- Forms the outer side wall of a box-shaped arm link on a tyre handler, and carries the hose clamps.
- Datum: the link's centre, x along it, z up. The vertical pin axes are at x = ±660 mm.
- Top and bottom flanges are 100 mm wide, from z = ±271 to ±290 mm.
- Two cross ribs, 25.4 mm thick, stand inside at x = ±209 mm. They can't be reached once the box is closed.
- Two cheeks at each end, 100 mm wide and 25.4 mm thick, run from the rib to the pin's eyes at z = ±190 to ±215 mm. This wall's ends are welded to them.
- Hose clamps need M8 threads at x = ±145 mm, z = ±34 mm.
- Worst loads, if this link alone carries its side of the tyre's weight: 89 kN m of bending in the upright plane; with the arm open, 44 kN m of torsion and 440 kN of thrust. A wall of the same thickness stands opposite, but its notches are deeper: 280 mm at the -x end and 140 mm at the +x end.
- Weather and mud. 80 a year.

This wall closes the box, so it must be welded from outside only. It is one S355 plate, 9.53 mm thick and laser cut.

It is 556 mm high and laps 7 mm onto each flange's edge, which leaves a 12 mm ledge for a fillet weld. Four upright slots of 78 × 20 mm lie over the ribs. They are filled with plug welds, and because the ribs are wider than the slots, the weld has steel behind it everywhere.

Torsion sets the thickness more than shear does: 44 kN m round a box of 110 × 561 mm gives 37 MPa. Bending gives about 43 MPa at the wall's edge, and the thrust about 31 MPa.

These figures hold where the box is closed. At the ends the notches open it, and the torsion bends its upper and lower halves sideways. The eyes lie 492 mm apart, so each takes 89 kN. At the floor of the opposite wall's deep notch, 405 mm from the pin, that makes 36 kN m and about 180 MPa. With bending and thrust on top it is about 255 MPa, against a yield of 355 MPa. The plate holds with a margin of 1.4, but the fatigue of the welds there must be checked before it is made.

The plate is 1,070 mm long and ends 125 mm short of each pin. Each end has a rounded notch, 100 mm deep. The four M8 holes are drilled and tapped after welding.

The part in build123d (millimetres):

```python
"""Outer link web, drawn flat: x runs along the link, y is the link's z, and z = 0 is the plate's middle."""

import math
from collections import namedtuple
from build123d import *

T10 = 9.53
LINK_RIB_X = 209
WEB_HALF, WEB_Z, WEB_SLOT_Z = 535, 278, 155
SIDE_CLAMP_X = 145
CLAMP_PITCH = 68
Drilled = namedtuple("Drilled", "x y d kind")  # kind: "plain", "tap", "fine" (tapped, fine pitch), "ream" or "bore"


def drilled(places, d, kind="plain"):
    return [Drilled(x, y, d, kind) for x, y in places]


CLAMP_PAIR = (-CLAMP_PITCH / 2, CLAMP_PITCH / 2)
OUTER_WEB_HOLES = drilled([(x, z) for x in (-SIDE_CLAMP_X, SIDE_CLAMP_X) for z in CLAMP_PAIR], 8, "tap")


def outline(*corners):
    """A face through corners (x, y), or (x, y, radius) where the corner is rounded."""
    points, runs = [Vector(c[0], c[1]) for c in corners], []
    for k, (corner, at) in enumerate(zip(corners, points)):
        if len(corner) == 2 or not corner[2]:
            runs.append([at])
            continue
        back, on = (points[k - 1] - at).normalized(), (points[(k + 1) % len(points)] - at).normalized()
        half = math.acos(back.dot(on)) / 2
        leg = corner[2] / math.tan(half)
        runs.append([at + back * leg, at + (back + on).normalized() * (corner[2] / math.sin(half) - corner[2]), at + on * leg])
    edges = []
    for run, following in zip(runs, runs[1:] + runs[:1]):
        if len(run) == 3:
            edges.append(Edge.make_three_point_arc(*run))
        if (run[-1] - following[0]).length > 1e-6:
            edges.append(Edge.make_line(run[-1], following[0]))
    face = Face(Wire(edges))
    return face if face.normal_at().Z > 0 else -face


def through_holes(holes):
    for d in sorted({hole.d for hole in holes}):
        with Locations(*[(hole.x, hole.y) for hole in holes if hole.d == d]):
            Hole(d / 2)


def plate(sketch, thickness, holes=()):
    """A plate, even about its middle plane, with its drilled holes."""
    with BuildPart() as part:
        extrude(sketch.sketch, amount=thickness / 2, both=True)
        through_holes(holes)
    return part.part


def web_end(way, mouth, floor, depth):
    """The corners of one end of a web, with its notch."""
    half = [(WEB_HALF, WEB_Z, 20), (WEB_HALF, mouth, 15), (WEB_HALF - depth, floor, 30)]
    return [(way * x, -way * z, r) for x, z, r in half] + [(way * x, way * z, r) for x, z, r in reversed(half)]


holes = OUTER_WEB_HOLES

with BuildSketch() as sketch:
    add(outline(*web_end(1, 155, 105, 100), *web_end(-1, 155, 105, 100)))
    with GridLocations(2 * LINK_RIB_X, 2 * WEB_SLOT_Z, 2, 2):  # plug welds to the ribs
        SlotOverall(78, 20, rotation=90, mode=Mode.SUBTRACT)

result = plate(sketch, T10, holes)
```
